A slotted cylinder tube, 360 mm long, needs a cover strip on top against dust and chips. It lies on a flat seat 17 wide, over two magnet strips 3 wide at 6.4 on either side of the middle, which hold it down.

A table travels along the tube at up to 1 m/s. Inside it the strip is lifted over a roller, whose top is 13.7 above the seat at the table's middle. It must be down again before the wipers, 50.8 to either side. The channel in the table is 17.2 wide.

Beyond each end of the tube the strip runs into a recess 25 long and 17 wide. There a plate presses on it, held by two M3 screws 15 from the tube's end and 7 either side of the middle. We need to set some slack when fitting it. There is no air pressure on it. Quantity: 20,000 a year.

The magnets call for a magnetic strip, and the moving hump for one that bends without taking a set. Hard-rolled 301, 0.15 mm thick, meets both. Rising 13.7 mm with 45 mm radii and slopes of 24 degrees takes 49.9 mm of length, just inside the wipers. The strain is 0.15 / 90 = 0.17%, or about 320 MPa, which is elastic for this temper.

The band is 16.4 mm wide, so it covers both magnets and keeps 0.3 mm to each side of its seat. It reaches 23 mm beyond the tube at each end. There a notch 4.4 mm wide is cut in from each edge around the M3 screw. It leaves 0.7 mm either way for setting the slack, and the screw catches the band if the clamping slips. Between the notches 9.6 mm of width remains. The piece is notched and sheared from slit coil, and needs no forming. Each slope takes 52.25 mm of band for 49.9 mm of tube, so the flat piece is 406 + 4.7 = 410.7 mm long, and its notches are 390 + 4.7 = 394.7 mm apart.

The model, in CadQuery:

```python
"""Dust seal band. As it lies: on the tube, but led over the guide roller.

Its origin is on the seat at the table's middle, 1.5 from the tube's middle. Heights (_Z) count from the floor under the cylinder.
"""

from math import cos, radians, sin
import cadquery as cq

STROKE = 200
TABLE_AT = -1.5  # the table's middle, from the middle of the stroke
TUBE_L = STROKE + 160
BAND_Z = 37.3
BAND_L, BAND_W, BAND_T = TUBE_L + 46, 16.4, 0.15
BAND_NOTCH = 4.4  # round each head plate screw: room to set the band's slack, and a catch behind the clamp
BAND_BEND = (0, 45, 24)
PLATE_SCREW_X = 15
PLATE_SCREW_Y = 7
SIDE_Z = 47.5
ROLLER_D = 7
BAND_LIFT = SIDE_Z + ROLLER_D / 2 - BAND_Z


def band_ramp(above=0):
    """The slope's upper end, its lower end and the ramp's foot, on the line that runs so far above the band's underside."""
    x, radius, angle = BAND_BEND
    c, s = cos(radians(angle)), sin(radians(angle))
    straight = (BAND_LIFT - 2 * radius * (1 - c)) / s
    foot = x + 2 * radius * s + straight * c
    upper = (x + (radius + above) * s, BAND_Z + BAND_LIFT - radius + (radius + above) * c)
    lower = (foot - (radius - above) * s, BAND_Z + radius - (radius - above) * c)
    return upper, lower, (foot, BAND_Z + above)


def mirrored(point):
    return (-point[0], point[1])


left, right = (s * BAND_L / 2 - TABLE_AT for s in (-1, 1))
upper, lower, foot = band_ramp()
top_upper, top_lower, top_foot = band_ramp(BAND_T)

band = (
    cq.Workplane("XZ", origin=(0, 0, -BAND_Z))
    .moveTo(left, BAND_Z)
    .lineTo(*mirrored(foot))
    .tangentArcPoint(mirrored(lower), relative=False)
    .lineTo(*mirrored(upper))
    .tangentArcPoint(upper, relative=False)
    .lineTo(*lower)
    .tangentArcPoint(foot, relative=False)
    .lineTo(right, BAND_Z)
    .lineTo(right, BAND_Z + BAND_T)
    .lineTo(*top_foot)
    .tangentArcPoint(top_lower, relative=False)
    .lineTo(*top_upper)
    .tangentArcPoint(mirrored(top_upper), relative=False)
    .lineTo(*mirrored(top_lower))
    .tangentArcPoint(mirrored(top_foot), relative=False)
    .lineTo(left, BAND_Z + BAND_T)
    .close()
    .extrude(BAND_W / 2, both=True)
)

notches = (
    cq.Workplane("XY", origin=(-TABLE_AT, 0, 0))
    .rarray(TUBE_L + 2 * PLATE_SCREW_X, 2 * PLATE_SCREW_Y + BAND_NOTCH, 2, 2)
    .slot2D(2 * BAND_NOTCH, BAND_NOTCH, 90)
    .extrude(BAND_T)
)

result = band.cut(notches)
```
